Needed: the adaptor that fixes a 1.55 kg tungsten collimator to the outlet of a radiography projector. 100 a year.

Datum: the outlet's face and axis; depth is positive into the projector.

- Socket: an entry slot 10.4 × 26.4 mm with a 16.4 mm round centre, 4.9 mm deep. Behind it is a 27 mm chamber, 4.5 mm deep, with stops after a quarter turn.
- The safety cover is 9 mm thick and lies against the outlet's face. It pivots 30 mm from the axis, in the direction square to the entry slot's length. Its heel, of 18 mm radius, must lock the adaptor against turning.
- Collimator: 44 mm diameter, with a recess 30.1 mm across and 6 mm deep, and two M4 threads 12 mm deep, 9.5 mm either side of the axis. It is fixed with M4 × 20 socket screws, heads 7 mm across.
- The source runs through on the axis and needs a 7 mm passage without a step to catch on.
- Used in rain and mud.

The cover has to swing between outlet and collimator. The flange is therefore 16 mm long: 6 mm sits in the collimator's recess, and 10 mm stands clear for the 9 mm cover.

It is turned from 303 stainless, which resists rain and cuts freely, and then milled. The flange is 30 mm across. Above it stand a 5 mm neck and a 26 mm lug piece 4 mm thick, both milled to 10 mm wide. That width passes the slot, and it leaves room beside the neck for the two screw heads in their 8 mm counterbores.

A scallop of 18.2 mm radius, centred on the cover's pivot, takes the heel with 0.2 mm to spare. It bites 3.2 mm into the flange, so the adaptor cannot turn back. The cutter comes from the lugs' side and also trims one lug's tip by 1.2 mm.

The 7 mm bore opens to 8.4 mm at the projector's end, to lead the source in.

CAD program (OpenSCAD, mm):

```openscad
// Bayonet.

$fn = 96;

COVER_ARM = 30;
COVER_T = 9;
COVER_HEEL_R = 18;
BAYONET_D = 30;
BAYONET_L = 16;
BAYONET_NECK = [16, 5];
BAYONET_LUG_D = 26;
BAYONET_LUG_T = 4;
BAYONET_BLADE = 10;
BAYONET_BORE = 7;
BAYONET_SCREW_Y = 9.5;
BAYONET_HOLE = 4.5;
BAYONET_COUNTERBORE = [8, 5];
SCALLOP_R = COVER_HEEL_R + 0.2;
SCALLOP_L = COVER_T + 0.5;
BAYONET_MOUTH = 8.4;

eps = 0.01;

// z = 0 lies on the projector's outlet, whose cover turns its heel into the scallop and locks it
neck_d = BAYONET_NECK[0];
neck_l = BAYONET_NECK[1];

module lug() {
    translate([0, 0, neck_l])
        cylinder(d = BAYONET_LUG_D, h = BAYONET_LUG_T);
}

module base() {
    translate([0, 0, -BAYONET_L])
        cylinder(d = BAYONET_D, h = BAYONET_L);
}

module scallop() {
    translate([-COVER_ARM, 0, -SCALLOP_L])
        cylinder(r = SCALLOP_R, h = 2 * BAYONET_L, $fn = 192);
}

module blade() {
    intersection() {
        union() {
            translate([0, 0, -eps])
                cylinder(d = neck_d, h = neck_l + 2 * eps);
            lug();
        }
        cube([BAYONET_D, BAYONET_BLADE, 30], center = true);
    }
}

module bore() {
    top = neck_l + BAYONET_LUG_T;
    mouth_l = (BAYONET_MOUTH - BAYONET_BORE) / 2 / tan(30);

    translate([0, 0, -BAYONET_L - eps])
        cylinder(d = BAYONET_BORE, h = BAYONET_L + top + 2 * eps);
    translate([0, 0, top - mouth_l])
        cylinder(d1 = BAYONET_BORE, d2 = BAYONET_MOUTH + 2 * eps * tan(30), h = mouth_l + eps);
}

module screw_hole() {
    translate([0, 0, -BAYONET_L - eps])
        cylinder(d = BAYONET_HOLE, h = BAYONET_L + 2 * eps);
    translate([0, 0, -BAYONET_COUNTERBORE[1]])
        cylinder(d = BAYONET_COUNTERBORE[0], h = BAYONET_COUNTERBORE[1] + eps);
}

module bayonet() {
    difference() {
        union() {
            blade();
            base();
        }
        scallop();
        bore();
        for (y = [-BAYONET_SCREW_Y, BAYONET_SCREW_Y])
            translate([0, y, 0])
                screw_hole();
    }
}

bayonet();
```
